- Upright lengthwise wall inside a rover's frame. It holds the inner bearings of two axles, a chain tensioner and the pin that stops a gearmotor from turning.
- Datum: middle of the wall's foot, on the floor; x forward, z up.
- Bearing housings: 60 mm bores at x ±180, z 53.8, each with four M6 points on an 80 mm circle at 45°.
- Tensioner: an M8 square-neck bolt at x 100 that can be set anywhere from z 78.3 to 114.3. The chain presses down with 1,250 N, 21.5 mm out from the wall's face.
- Torque pin: an M8 square-neck bolt at x −40, z 91.8, adjustable 1 mm each way along x; 310 N, mostly vertical.
- The 4 mm floor has slots for 30 mm tenons at x −200, 0 and 200.
- Cross walls close the frame at x ±244, and another meets the wall's inner face at x 72 to 76.
- 120 a year.

The tensioner decides the thickness. Its load acts 24.5 mm from the middle of a 6 mm wall, a moment of 31 N·m. With the bolt at the top, the section beside the slot is 51 mm wide and sees 6 × 30,600 / (51 × 36) = 100 MPa. In 4 mm sheet it would be about 215 MPa, past the yield of 5052-H32. So the wall is 6 mm, laser-cut flat and weldable to the frame.

Welding softens 5052 to a yield of about 90 MPa within some 25 mm, which is less than the 100 MPa beside the slot. The weld to the cross wall at x 72 to 76 must therefore end at z 65 or lower, 34 mm below the narrow part of the ear.

The bearing bores are drawn finished. The laser cuts them at 58 mm, and they are bored to 60 mm after welding, in line with those of the frame's outer wall, because cutting and welding alone would not align the bearings.

The plate is 488 mm long and 99 mm high. Only two ears rise above that: one 60 mm wide to z 128 for the tensioner, one 44 mm wide to z 106 for the torque pin.

Both slots are 9 mm wide, so the square necks cannot turn. Their round ends are centred 3 mm past the bolts' last places, which leaves room for the necks. The torque pin's slot lies level, so its edges carry the vertical force.

Three tenons, 3.5 mm deep and chamfered, drop into the floor without showing below it.

The part in build123d (millimetres):

```python
"""Inner wall. One ear carries the tensioner, and one the pin of the gearmotor's torque arm.

Drawn lying flat: the program's y is the brief's z, up from the floor, and its z runs through the thickness."""

import math
from build123d import *

WHEELBASE = 360
TYRE_D = 265
AXLE_X = WHEELBASE / 2
AXLE_Z = TYRE_D / 2
TUB_Z = 70
TUB_T = 3.5
FRAME_T = 4
FRAME_R = 4
INNER_T = 6
TUB_STUD_HEAD = (23, 1.2)
FRAME_Z = TUB_Z + TUB_T + TUB_STUD_HEAD[1]
FLOOR_Z = FRAME_Z + FRAME_T
SHELF_Z = 186
END_X = 244
TENON_W = 30
TENON_H = 3.5
TENON_XS = (-200, 0, 200)
CLEAR = {2.5: 2.9, 3: 3.4, 4: 4.5, 5: 5.5, 6: 6.6, 8: 9}  # ISO 273 medium
CLINCH = {4: (5.4, 7.9, 2), 5: (6.4, 8.7, 2), 6: (8.7, 11, 4)}  # shank, body, height
PILOT_D = 60
HOUSING_BOLT_R = 40
IDLER_X = 100
IDLER_RISE = 26.5
IDLER_TRAVEL = (-2, 34)
IDLER_EAR = 60
NECK_ROOM, EAR_RIM = 3, 14  # a slot runs past the square neck's last place, and an ear past that place
ARM_EYE = (140, 38)
ARM_EAR = 44


def polar(r, degrees):
    return r * math.cos(math.radians(degrees)), r * math.sin(math.radians(degrees))


def square(r):
    """Four places on a bolt circle."""
    return [polar(r, a) for a in (45, 135, 225, 315)]


TORQUE_PIN_AT, TENSIONER_AT = (ARM_EYE[0] - AXLE_X, AXLE_Z + ARM_EYE[1]), (IDLER_X, AXLE_Z + IDLER_RISE)


def housing_holes(z):
    """The pilot bore and four clinch-nut holes for each axle, at the height z above the floor."""
    with BuildSketch() as holes:
        with Locations((-AXLE_X, z), (AXLE_X, z)):
            Circle(PILOT_D / 2)
            with Locations(*square(HOUSING_BOLT_R)):
                Circle(CLINCH[6][0] / 2)
    return holes.sketch


def tenons(places):
    """Under a wall's foot, with a lead-in."""
    with BuildSketch() as row:
        with Locations(*[(at, 0) for at in places]):
            Rectangle(TENON_W, TENON_H, align=(Align.CENTER, Align.MAX))
        chamfer(row.vertices().group_by(Axis.Y)[0], 1)
    return row.sketch


holes, feet = housing_holes(AXLE_Z - FLOOR_Z), tenons(TENON_XS)
low, high = (TENSIONER_AT[1] + travel - FLOOR_Z for travel in IDLER_TRAVEL)
pin_x, pin_z = TORQUE_PIN_AT[0], TORQUE_PIN_AT[1] - FLOOR_Z
with BuildPart() as wall:
    with BuildSketch():
        Rectangle(2 * END_X, SHELF_Z - FRAME_T - FRAME_R - FLOOR_Z, align=(Align.CENTER, Align.MIN))
        for x, wide, top in ((IDLER_X, IDLER_EAR, high), (pin_x, ARM_EAR, pin_z)):
            with Locations((x, 0)):
                RectangleRounded(wide, top + EAR_RIM, 5, align=(Align.CENTER, Align.MIN))
        add(feet)
        add(holes, mode=Mode.SUBTRACT)
        with Locations((IDLER_X, (low + high) / 2)):
            SlotCenterToCenter(high - low + 2 * NECK_ROOM, CLEAR[8], rotation=90, mode=Mode.SUBTRACT)
        with Locations((pin_x, pin_z)):
            SlotCenterToCenter(2 + 2 * NECK_ROOM, CLEAR[8], mode=Mode.SUBTRACT)
    extrude(amount=INNER_T)

result = wall.part
```
